Two halves of a pair of pruners turn about this piece, which must stay still in one of them while a nut sets the play. From the face its head bears on, 15 mm across, it passes a hardened bush with an 8 mm bore, chamfered 0.3 mm at the head's end, up to 9.8 mm, a counter blade bored 8 mm from 10.6 to 13.2 mm, an aluminium handle with a 6.5 mm square hole (1 mm corners) up to 19.5 mm, a plate bored 6.2 mm up to 22 mm and an M6 × 0.5 nut 6 mm high. Bush and counter blade press on it sideways with up to 1300 N, the nut must be able to take up at least 0.7 mm, and 100,000 are wanted a year.

A head, a round, a square and a thread in one line suit cold heading: 23MnB4 wire, thread rolled, then hardened and the journal ground. The head is 15 mm wide to match its bearing face and only 2.8 mm high, domed so it doesn't catch the hand. The journal, 7.94 mm across, sits in both bores with 0.06 mm of play. It reaches 12.4 mm, so it carries the counter blade over 1.8 mm: 1300 / (7.94 × 1.8) = 91 MPa, fine on hardened steel. It stops 0.8 mm short of the handle, which gives the nut its take-up. The neck is 6.35 mm across flats, loose in the square, since it only has to stop rotation. It ends at 18 mm, 1.5 mm below the plate, so it can't hold the plate off either. The thread runs to 29 mm, one past the nut, with a rounded tip.

The part in CadQuery (millimetres):

```python
"""Pivot bolt."""

import cadquery as cq

BLADE_HALF = 9
JAW_T = 2.6
BLADE_SEAT = -2
BLADE_FACE = BLADE_SEAT + JAW_T
PIVOT_D = 8
THRUST_D = 15
THRUST_T = 1
TAKE_UP = 0.8  # the steps of bush and bolt end short of the next piece, so that the nut can draw the jaws together
JOURNAL_PLAY = 0.06  # the coats and the bush's press fit take half of it
SQUARE = 6.5
THREAD = 6
PITCH = 0.5
JOURNAL_D, NECK = PIVOT_D - JOURNAL_PLAY, SQUARE - 0.15  # bush and counter blade carry the journal; the neck only keys it
JOURNAL_L = THRUST_T + BLADE_HALF + BLADE_FACE + JAW_T - TAKE_UP
NECK_END, BOLT_L, BOLT_FILLET, TIP_R = 18, 29, 0.3, 0.8
BOLT_HEAD = [(0, -2.8, 0), (4, -2.8, 12), (THRUST_D / 2, -1.4, 0.6), (THRUST_D / 2, 0, 0.3)]


def outline(corners):
    points = [c[:2] for c in corners]
    shape = cq.Sketch().polygon([*points, points[0]])
    for x, y, radius in corners:
        if radius:
            shape = shape.reset().vertices(cq.selectors.NearestToPointSelector((x, y, 0))).fillet(radius)
    return shape.reset()


def rolled_end(d, pitch, start, end):
    """Outline of a rolled thread, from a shoulder over its run-out to a rounded tip."""
    core = (d - 0.65 * pitch) / 2
    return [(core, start, 0), (core, start + 1.5 * pitch, 0), (d / 2, start + 1.5 * pitch, 0), (d / 2, end, TIP_R), (0, end, 0)]


profile = outline([*BOLT_HEAD, (JOURNAL_D / 2, 0, BOLT_FILLET), (JOURNAL_D / 2, NECK_END, 0),
                   *rolled_end(THREAD, PITCH, NECK_END, BOLT_L)])
bolt = cq.Workplane("XZ").placeSketch(profile).revolve(360, (0, 0, 0), (0, 1, 0))

around_neck = (
    cq.Workplane("XY")
    .workplane(offset=JOURNAL_L)
    .circle(PIVOT_D)
    .rect(NECK, NECK)
    .extrude(NECK_END - JOURNAL_L)
)

result = bolt.cut(around_neck)
```
